- The visible lid of a processor cooler. Light from below must show through it as a clear pattern and at its corners.
- Datum: centre of its upper face, z up.
- Beneath it: a milky plastic light body, 112.9 x 42.9, its top at z = -0.8, with posts that fill the corners out to 115 x 45.
- The fins below, also 115 x 45, begin at z = -12.05. The cover hides everything above them.
- Fastening points: two countersunk tapping screws, 2.9 mm with 5.5 mm heads, at (±48, 0), flush on top.
- People push it sideways with up to 20 N. It gets warm, not hot.
- Yearly need: 100,000.

A thin opaque skin with sharp openings suits sheet metal: aluminium 5052, 0.8 thick, stamped in a progressive die and painted black.

Four skirts fold down to a height of 12, so they end 0.05 above the fins and hide the light body's sides. They stop 3 mm short of each corner. That lets the corner posts shine, avoids drawn corners, and leaves the die a place to hold the piece until all four skirts are folded. The inner bend radius equals the sheet's thickness.

The pattern is a line from each end that runs into a diamond. Its slits are 1.1 wide, more than the sheet's thickness, so the punches last. They must not close the diamond, or it would fall out; two bridges about 2.7 wide hold it.

The screw holes are 4.4, countersunk at 90° to 5.5, so the heads sit flush.

CAD program (CadQuery, mm):

```python
"""Top cover."""

import math

import cadquery as cq

SIDES = (1, -1)
STACK_W, STACK_D = 115, 45
COVER_T, COVER_R, COVER_H, COVER_CORNER = 0.8, 0.8, 12, 3
COVER_SCREW_X, COVER_SCREW_HEAD, COVER_HOLE = 48, 5.5, 4.4
SLIT_W = 1.1
SLIT = [(-41.5, 0), (-17.5, 0), (0, -14), (14.5, -2.4)]  # and the same turned half round

bend = COVER_R + COVER_T

cover = (
    cq.Workplane("XY", origin=(0, 0, -COVER_T))
    .box(STACK_W - 2 * bend, STACK_D - 2 * bend, COVER_T, centered=(True, True, False))
    .edges("|Z")
    .chamfer(COVER_CORNER - bend)
)
for plane, bends, across, along in (
    ("XZ", "|Y and >Z", STACK_W, STACK_D),
    ("YZ", "|X and >Z", STACK_D, STACK_W),
):
    length = along - 2 * COVER_CORNER
    inside = (
        cq.Workplane(plane, origin=(0, 0, -COVER_T - COVER_H / 2))
        .box(across - 2 * COVER_T, COVER_H, length)
        .edges(bends)
        .fillet(COVER_R)
    )
    channel = (  # two skirts at a time
        cq.Workplane(plane, origin=(0, 0, -COVER_H / 2))
        .box(across, COVER_H, length)
        .edges(bends)
        .fillet(bend)
        .cut(inside)
    )
    cover = cover.union(channel)

# light slits
for side in SIDES:
    for (ax, ay), (bx, by) in zip(SLIT, SLIT[1:]):
        slit = (
            cq.Workplane("XY")
            .center(side * (ax + bx) / 2, side * (ay + by) / 2)
            .slot2D(
                math.hypot(bx - ax, by - ay) + SLIT_W,
                SLIT_W,
                math.degrees(math.atan2(by - ay, bx - ax)),
            )
            .extrude(-COVER_T)
        )
        cover = cover.cut(slit)

result = (
    cover.faces(">Z")
    .workplane(origin=(0, 0, 0))
    .pushPoints([(side * COVER_SCREW_X, 0) for side in SIDES])
    .cskHole(COVER_HOLE, COVER_SCREW_HEAD, 90)
)
```
